- Four of these per vehicle, 600 a year, form the two battery housings of a 305 m inspection ROV. Two hold cells, two hold air for lift.
- Datum: one end face.
- Clamp saddles bored to 66 mm hold the outside.
- Cell pack: 61.6 mm across, 221 mm long, plus 6 mm for a sponge pad.
- A plug enters 18 mm at each end. It seals on a 61.96 mm land with an O-ring 11.5 to 14.8 mm in, which is 63 mm across when free. The first 7.5 mm of the plug can follow whatever mouth the tube has.
- Each plug has two M3 threads, opposite each other, 4.5 mm from the end.
- Load: 3.07 MPa from outside, and 10.5 kN end to end.
- The O-rings must survive repeated assembly. Salt water, stones, wet hands.

Outside pressure decides the wall. With 2 mm over a length of 263 mm, the short-tube formula gives collapse at about 78 bar, two and a half times the working pressure. A 1.5 mm wall would drop that to about 37 bar, too near 31. The length is the pack, its pad and two plugs: 221 + 6 + 36 mm.

Drawn tube in 6061-T6 already has the 66 mm outside. Only the inside is bored, from both ends, to 62 mm.

The screw holes lie on the O-ring's way in and would cut it. Each mouth is therefore opened to 63.4 mm for 8 mm, wider than the free ring, and a 2 mm ramp then squeezes the ring into the bore. The mouth's wall is 1.3 mm, backed by the plug, and the end load stresses it to about 40 MPa.

Both ends are alike, so one tube serves all four places either way round. It is anodised black.

CAD program (CadQuery, mm):

```python
"""Battery tube."""

import cadquery as cq

CLEARANCE = {2: 2.4, 3: 3.4, 4: 4.5, 5: 5.5, 6: 6.6}
TUBE_R = 33
TUBE_BORE_R = 31
TUBE_L = 263
TUBE_SCREW_Z = 4.5
TUBE_MOUTH_R, TUBE_MOUTH_L, TUBE_RAMP = 31.7, 8, 2  # wider than the free O-ring, which so passes the screw holes untouched

TUBE_END = [
    (TUBE_BORE_R, TUBE_MOUTH_L + TUBE_RAMP),
    (TUBE_MOUTH_R, TUBE_MOUTH_L),
    (TUBE_MOUTH_R, 0.3),
    (TUBE_MOUTH_R + 0.3, 0),
    (TUBE_R - 0.3, 0),
    (TUBE_R, 0.3),
]
BATTERY_TUBE = [*TUBE_END, *((r, TUBE_L - z) for r, z in TUBE_END[::-1])]

screw_holes = (
    cq.Workplane("YZ")
    .pushPoints([(0, TUBE_SCREW_Z), (0, TUBE_L - TUBE_SCREW_Z)])
    .circle(CLEARANCE[3] / 2)
    .extrude(TUBE_R, both=True)
)

tube = (
    cq.Workplane("XZ")
    .polyline(BATTERY_TUBE)
    .close()
    .revolve(360, (0, 0), (0, 1))
    .cut(screw_holes)
)

result = tube
```
